Please design the bottom of a small water tank that sets the gas pressure in an anaerobic chamber. A product has two, mirrored, one at each end: 100 a year.

Take the tank tube's axis and its lower end as datum. The tube is acrylic, 50 mm outside and 44 mm inside. The chamber's acrylic wall, which also holds the base, is 30 mm from the axis; a cover is 34 mm away on the other side. There are 22 mm of height below the tube.

A standpipe, 12 x 20 mm, stands on the base 12.5 mm from the axis toward the wall. Its 7 mm drain bore is 5 mm behind the axis and must lead to a hose. A second hose brings condensate in under the water, which is 61 mm deep. Both hoses leave to the rear, 12 mm below the tube's end, on G1/8 fittings with 6 mm threads and 13 mm hexagons.

The base has to close the tube and turn two upright passages toward the rear. A solid acrylic block, 60 x 60 x 20 mm, does both and can be cemented to tube, standpipe and wall. It touches the wall and stays 4 mm clear of the cover.

Two 7 mm bores go down 16 mm from the top, 12.5 mm to either side of the axis and 5 mm behind it. One lies under the standpipe's drain; the other opens straight into the water for the condensate. From the rear face, 6 mm drillings meet them.

The G1/8 threads are 9 mm deep for the fittings' 6 mm. At 25 mm between centres, the hexagons, 15 mm over their corners, leave 10 mm between them. About 3 mm of acrylic remains under each thread.

The two passages are mirror images, so either can be the drain and one block fits both ends of the product.

The part in CadQuery (millimetres):

```python
"""Tank base. Condensate comes in under water by one port; what runs over the standpipe leaves by the other.

Both ports are at +y, the rear. The origin is on the tube's axis in the block's underside; the tube's lower end is at z = 20.
"""

import cadquery as cq

SIDES = -1, 1
G18 = 9.73
TANK_W = 60
DIP_BORE = 7
BASE_T, DRAIN_X, DRAIN_Y, DRAIN_Z = 20, 12.5, 5, 8
PORT_TAP = 9

places = [(s * DRAIN_X, 0) for s in SIDES]

base = (
    cq.Workplane("XY")
    .box(TANK_W, TANK_W, BASE_T, centered=(True, True, False))
    .faces(">Z")
    .workplane(origin=(0, DRAIN_Y, BASE_T))
    .pushPoints(places)
    .hole(DIP_BORE, BASE_T - DRAIN_Z / 2)
    .faces(">Y")
    .workplane(origin=(0, TANK_W / 2, DRAIN_Z))
    .pushPoints(places)
    .cboreHole(DIP_BORE - 1, G18, PORT_TAP, TANK_W / 2)
)

result = base
```
